- Job: the spinning shell of a direct-drive propeller motor. It joins magnet ring, shaft and propeller hub.
- Datum: the motor's foot, on its axis; z up.
- Magnet ring: 104 mm outside, from z 8 to 28, to be held concentric with the shaft.
- Shaft: 12 mm, with a 16 mm head whose underside is at z 41. A 16 mm spacer supports the bell from below at z 32.
- Windings: up to z 30.5, between radii 32 and 46. They need cooling air.
- Propeller hub: stands on z 41, with four M4 screws on an 18 mm square.
- Two blade pivots at radius 32, at 0° and 180°, have nuts about 9 mm across; their screw ends reach down to z 32.
- Loads: 196 N of thrust, 12 N·m at peak, up to 4,200 rpm.
- Open to dust and spray; 200 a year.

Magnets and shaft must run true to each other, so the 104.1 mm magnet seat and the 11.97 mm shaft bore are turned in one chucking, from 6061-T6. The first leaves a bond gap, the second is a press fit. The magnet ring stops on a step at z 28.

The rim is 107 mm across, a 1.45 mm wall round the magnets. The roof is 2 mm thick, with its underside at z 32, which clears the windings by 1.5 mm. A 34 mm boss rises to z 41. It fills the space between spacer and shaft head, and gives the four M4 threads their depth.

Six windows between diameters 44 and 92 let air through. They are turned so that two lie at 0° and 180°, where the pivots' nuts and screw ends need room.

The six spokes are 10 mm wide. 12 N·m at radius 46 is 43 N on each; over 24 mm, that bends a 10 × 2 mm section to about 31 MPa.

CAD program (build123d, mm):

```python
"""Motor bell."""

from functools import cache
from build123d import *

CORNERS = [(1, -1), (1, 1), (-1, 1), (-1, -1)]  # the signs of x and y at a square's corners
LEAD_IN = 0.5
BOND = 0.1
VENT_CORNER = 4.5
BEARING_BORE = 12
BEARING_WIDTH = 8
SPACER = 8
BEARING_TOP = 2 * BEARING_WIDTH + SPACER
YOKE_D = 104
BELL_D, BELL_RIM, BELL_SEAT, BELL_ROOF, BELL_TOP, BELL_BOSS_D, HUB_Z = 107, 6, 28, BEARING_TOP + SPACER, 34, 34, 41
BELL_VENTS, BELL_EDGE, BELL_BORE = (44, 92, 6, 10), 1.5, BEARING_BORE - 0.03
HUB_SCREWS = 18


def half_section(points):
    """The face that is revolved about z, from (diameter, z) pairs."""
    with BuildSketch(Plane.XZ) as face:
        with BuildLine():
            Polyline(*[(d / 2, z) for d, z in points], close=True)
        make_face()
    return face.sketch


def grid(size, x=0, y=0):
    return [(x + i * size[0] / 2, y + j * size[1] / 2) for i, j in CORNERS]


def vents(inner, outer, spokes, width):
    with BuildSketch() as windows:
        Circle(outer / 2)
        Circle(inner / 2, mode=Mode.SUBTRACT)
        with PolarLocations(0, spokes, 180 / spokes):
            Rectangle(outer, width, align=(Align.MIN, Align.CENTER), mode=Mode.SUBTRACT)
        fillet([v for v in windows.vertices() if abs(v.Y) > 0.01], VENT_CORNER)
    return windows.sketch


BELL_OUTSIDE = [(BELL_BOSS_D - 2 * LEAD_IN, HUB_Z), (BELL_BOSS_D, HUB_Z - LEAD_IN), (BELL_BOSS_D, BELL_TOP), (BELL_D - 2 * BELL_EDGE, BELL_TOP), (BELL_D, BELL_TOP - BELL_EDGE),
                (BELL_D, BELL_RIM + 0.3), (BELL_D - 0.6, BELL_RIM)]
BELL_INSIDE = [(YOKE_D + 1, BELL_RIM), (YOKE_D + BOND, BELL_RIM + LEAD_IN), (YOKE_D + BOND, BELL_SEAT), (YOKE_D - 2, BELL_SEAT), (YOKE_D - 2, BELL_ROOF),
               (BELL_BORE, BELL_ROOF), (BELL_BORE, HUB_Z - LEAD_IN), (BELL_BORE + 2 * LEAD_IN, HUB_Z)]


@cache
def make_motor_bell():
    with BuildPart() as bell:
        revolve(half_section(BELL_OUTSIDE + BELL_INSIDE), Axis.Z)
        extrude(vents(*BELL_VENTS), HUB_Z, dir=(0, 0, 1), mode=Mode.SUBTRACT)
        with Locations(*grid((HUB_SCREWS, HUB_SCREWS))):
            Hole(2)
    return bell.part


result = make_motor_bell()
```
